Outer half of a telescoping table leg. Its mouth, at the bottom, is the datum. Brace clamps need 76.2 mm outside. Inside slides a 66 mm tube, 472.6 mm long, with cross holes at 140 mm and then every 25.4 from 190.8 to 419.4 above its foot. Your mouth stands 22.6 to 276.6 mm above that foot, in steps of 25.4. At each step two 10 mm pins, 50.8 apart, carry the leg; the inner tube may be turned.

At the lowest step the inner tube stops against a plug, 66.7 mm across and 22 thick, set 2 mm below your top rim. Two M10 screws take up the play. Load is 4.5 kN down, and 840 N m at the top when the wheel is knocked. Powder coated; 6,000 a year.

The lowest step fixes the length: 450 mm of inner tube inside, then 22 for the plug and 2 above it, so 474. I take cold-drawn S235 tube with a 4.6 mm wall and a 67 mm bore, which leaves a millimetre for coating and sliding. The knock gives 48 N/mm² at the top.

Pin holes of 11 mm at 92 and 142.8 suit most steps. At the lowest and the third at least one pin would meet solid wall, so a second pair sits a quarter turn round at 117.4 and 168.2.

The M10 threads are at 20 and 180 mm, nearly as far apart as the inner tube's overlap at full height allows, to hold it straight. They lie at 45 degrees, between the rows of holes. The tube is sawn, given a 1.5 mm chamfer at the mouth, and drilled in a jig, the pin holes through both walls. The top rim is faced after the plug is welded in.

The part in OpenSCAD (millimetres):

```openscad
// Upper tube.

$fn = 96;

INCH = 25.4;
UPPER_D = 3 * INCH;
UPPER_L = 474;
TUBE_LEAD = 1.5;
UPPER_WALL = 4.6;
STEP = INCH;
PIN_UP = 92;
PIN_PITCH = 2 * STEP;
PIN_HOLE = 11;
CLAMP_D = 10;
CLAMP_LEVELS = [20, 180];
CLAMP_TURN = 45;
PIN_LEVELS = [PIN_UP, PIN_UP + PIN_PITCH];
SPARE_LEVELS = [for (z = PIN_LEVELS) z + STEP];  // a quarter turn round and one step up
eps = 0.01;

module leg_tube(d, wall, length, levels_x, levels_y = []) {
    difference() {
        cylinder(d = d, h = length);
        // lead chamfer round the bottom edge
        rotate_extrude()
            polygon([
                [d / 2 - TUBE_LEAD - eps, -eps],
                [d / 2 + eps, -eps],
                [d / 2 + eps, TUBE_LEAD + eps]
            ]);
        translate([0, 0, -eps])
            cylinder(d = d - 2 * wall, h = length + 2 * eps);
        for (z = levels_x)
            translate([0, 0, z])
                rotate([0, 90, 0])
                    cylinder(d = PIN_HOLE, h = d + 2, center = true);
        for (z = levels_y)
            translate([0, 0, z])
                rotate([90, 0, 0])
                    cylinder(d = PIN_HOLE, h = d + 2, center = true);
    }
}

difference() {
    leg_tube(UPPER_D, UPPER_WALL, UPPER_L, PIN_LEVELS, SPARE_LEVELS);
    for (z = CLAMP_LEVELS)
        translate([0, 0, z])
            rotate([0, 90, CLAMP_TURN])
                cylinder(d = CLAMP_D, h = UPPER_D);  // ISO M10
}
```
